To open a clear acrylic reptile box, the keeper reaches over the front and draws the flat sliding lid forward with the fingertips of one hand. The lid is 391 mm wide and 4 mm thick, and skews in its channel if pulled off centre. This handhold joins the lid's upper face at the middle of the front edge. It must not stand out past that edge, air holes begin 24 mm behind it, and the floor of a stacked box lies 8.7 mm above the lid's face. A stuck lid may be pulled with 50 N. Some 2,000 a year are wanted, clear like the rest.

Fingertips need a step to hook behind, and a strip laid flat on the lid gives one without a hole in the lid. I use the same 4 mm clear extruded acrylic, so it bonds with solvent and leaves 4.7 mm under a stacked box. That gap is too low for fingers, so the upper box has to come off first.

The strip is 90 mm long, room for four fingertips side by side, and short enough to keep the pull near the middle. It is 10 mm wide. The bond covers about 900 mm², so 50 N shears it at only 0.06 MPa. Pulled at its top edge, the strip also tries to tip: 50 × 4 / 1,500 = 0.13 MPa, still small.

A laser cuts it in one pass. The corners have a 2 mm radius for the fingers, and the rear face stays square so that they don't slip off.

The part in CadQuery (millimetres):

```python
"""Grip."""

import cadquery as cq

SHEET = 4  # every made piece is cut from this extruded acrylic sheet, 3.8 to 4.2 thick (ISO 7823-2)
GRIP_LENGTH, GRIP_WIDTH, GRIP_CORNER = 90, 10, 2  # finger strip on the lid's front edge

result = (
    cq.Workplane("XY")
    .rect(GRIP_LENGTH, GRIP_WIDTH)
    .extrude(SHEET)
    .edges("|Z")
    .fillet(GRIP_CORNER)
)
```
